This vertical arm lowers a sprue gripper into an injection mould. Its lower end travels from 705 mm above the platen to 15 below, at 3 m/s. Its drive gear meshes 926 mm above the platen, and its lower guide block stands at 765. From the arm's axis, a size 15 rail lies on the left side, centred 6 mm to the rear, and a 15 mm square rack lies at the back, screwed sideways. A steel head closes the top and the gripper's plate the bottom. Two 4 mm hoses and a switch lead must run down inside and leave near the lower end. On the right side, the arm-up switch's flag takes two M3 on the axis, 90 mm apart about a point 225 above the lower end, and two M4 button screws close spare threads 10 mm to the rear, 885 and 915 above that end. The drive pushes with up to 603 N; gripper and sprue add about 10 N sideways when the arm kicks. 300 a year.

With the arm fully down, the gear still needs rack beside it: 926 + 15 = 941 mm, so I make the arm 960 long.

An aluminium extrusion gives the rail's side, the rack's rib and a hollow for the hoses in one light section, about 1.8 kg. Only the seats are milled, with the rail's and rack's holes in the same set-up, so rail and rack stay parallel.

The metal sits where threads need it: 9 mm behind the rail and 9 mm in the rib for M4, and solid corners for four M5 at each end. Elsewhere the wall is 3 mm. A lip in front hides 10 of the rail's 15 mm. With about 90,000 mm⁴, 10 N at the lower end bends the arm by 10 · 780³ / (3 · 70,000 · 90,000) = 0.25 mm.

A 15 mm hole, 52 mm above the lower end, lets the hoses out.

The part in FreeCAD (millimetres):

```python
"""Runner arm. Its lower end lies on z = 0, on the arm's axis; x points right and y to the rear."""

import math
import FreeCAD as App
import Part
from FreeCAD import Vector

X, Y, Z = Vector(1, 0, 0), Vector(0, 1, 0), Vector(0, 0, 1)
PITCH = {3: 0.5, 4: 0.7, 5: 0.8, 6: 1, 8: 1.25, 10: 1.5, 12: 1.75}
MODULE = 2
TOOTH_PITCH = math.pi * MODULE
RACKS = {"lift": dict(teeth=121, back=5, step=100)}
GUIDES = {15: dict(rail=15, screw=4)}
RAIL_PITCH, RAIL_END, SHOULDER_H, SEAT_STOCK = 60, 20, 3, 0.5  # rails and racks lie on milled seats, against a shoulder
SLIDES = {"runner": dict(guide=15, rail=6)}
ARM_W = 40
ARM_SEAT = -10
ARM_LIP = 3
RACK_SEAT_Y = 15
RACK_SEAT_X = 5
ARMS = {"runner": dict(length=960, front=-15, rib=(14, 24), void=(-1, 10, -12, 12), wall=3, ends=[(-5.5, -9), (-5.5, 9), (15, -10), (15, 10)], flag=225)}
ARM_RAIL_Z = 10
ARM_BAY = 5
FLAG_SCREWS = 45
SIDE_SCREWS = [(10, z) for z in (885, 915)]
ARM_OUTLET_Z, ARM_HOLE = 52, 15


def flat(points, z):
    return [(x, y, z) for x, y in points]


def block(x, y, z):
    """A box between two values on each axis."""
    return Part.makeBox(x[1] - x[0], y[1] - y[0], z[1] - z[0], Vector(x[0], y[0], z[0]))


def both(half):
    return -half, half


def round_corners(shape, points, radius):
    """Rounds the upright edges that stand on the given points."""
    edges = [e for e in shape.Edges
             if e.BoundBox.ZLength > 1
             and any(math.dist((e.CenterOfMass.x, e.CenterOfMass.y), p) < 0.01 for p in points)]
    return shape.makeFillet(radius, edges)


def channel(x, y, z, radius):
    """A box with rounded upright edges."""
    return round_corners(block(x, y, z), [(i, j) for i in x for j in y], radius)


def drill(shape, normal, points, d, depth):
    """Drills into a face at the given points, against its normal."""
    return shape.cut([Part.makeCylinder(d / 2, depth, Vector(*p), normal * -1) for p in points])


def tap(shape, normal, points, size, depth):
    """A blind thread, with its core hole three pitches deeper."""
    shape = drill(shape, normal, points, size, depth)
    return drill(shape, normal, points, round(size - PITCH[size], 1), depth + 3 * PITCH[size])


def rail_holes(length):
    count = (length - 2 * RAIL_END) // RAIL_PITCH
    return [(length - count * RAIL_PITCH) // 2 + i * RAIL_PITCH for i in range(count + 1)]


def rack_holes(kind):
    length, step = RACKS[kind]["teeth"] * TOOTH_PITCH, RACKS[kind]["step"]
    count = int((length - 40) // step)
    return [round((length - count * step) / 2) + i * step for i in range(count + 1)]


def arm_rail_length(arm):
    return ARMS[arm]["length"] - ARM_RAIL_Z


def arm_rack_z(arm):
    return ARMS[arm]["length"] - math.ceil(RACKS["lift"]["teeth"] * TOOTH_PITCH)


def arm_extrusion(arm):
    """The extrusion before its seats are milled: a lip in front hides most of the rail, a rib behind takes the rack's screws."""
    a = ARMS[arm]
    half, front, (rib_x, rib_y), seat, side, back = ARM_W / 2, a["front"], a["rib"], ARM_SEAT - SHOULDER_H, RACK_SEAT_X - SEAT_STOCK, RACK_SEAT_Y + SEAT_STOCK
    whole = (0, a["length"])
    points = [(-half, front), (half, front), (half, RACK_SEAT_Y), (rib_x, RACK_SEAT_Y), (rib_x, rib_y), (side, rib_y),
              (side, back), (seat, back), (seat, front + ARM_LIP), (-half, front + ARM_LIP)]
    outline = Part.makePolygon([Vector(*p) for p in flat(points + points[:1], 0)])
    body = Part.Face(outline).extrude(Z * a["length"])
    body = round_corners(body, points[:3], 1)
    body = body.cut(channel(a["void"][:2], a["void"][2:], whole, 2))
    body = body.cut(channel((a["void"][0], half - a["wall"]), both(ARM_BAY), whole, 2))
    return body.removeSplitter()


def rail_shoulder(arm):
    return SLIDES[arm]["rail"] - GUIDES[SLIDES[arm]["guide"]]["rail"] / 2


arm = "runner"

a, size = ARMS[arm], GUIDES[SLIDES[arm]["guide"]]["screw"]
whole = (0, a["length"])
bar = arm_extrusion(arm)
bar = bar.cut(block((-ARM_W, ARM_SEAT), (rail_shoulder(arm), ARM_W), whole))
bar = bar.cut(block((-ARM_W, RACK_SEAT_X), (RACK_SEAT_Y, ARM_W), whole))
bar = bar.removeSplitter()
bar = drill(bar, -X, [(ARM_SEAT, SLIDES[arm]["rail"], ARM_RAIL_Z + s) for s in rail_holes(arm_rail_length(arm))], size, a["void"][0] - ARM_SEAT)
bar = drill(bar, -X, [(RACK_SEAT_X, RACK_SEAT_Y + RACKS["lift"]["back"], arm_rack_z(arm) + s) for s in rack_holes("lift")], 4, a["rib"][0] - RACK_SEAT_X)
for way, z in zip((-Z, Z), whole):
    bar = tap(bar, way, flat(a["ends"], z), 5, 16)
bar = drill(bar, X, [(ARM_W / 2, 0, a["flag"] + z) for z in both(FLAG_SCREWS)], 3, a["wall"])
bar = drill(bar, X, [(ARM_W / 2, sum(a["void"][2:]) / 2, ARM_OUTLET_Z)], ARM_HOLE, ARM_W / 2 - a["void"][1] + 1)
bar = drill(bar, X, [(ARM_W / 2, *p) for p in SIDE_SCREWS], 4, ARM_W / 2 - a["void"][1] + 1)

result = bar.removeSplitter()
Part.show(result)
```
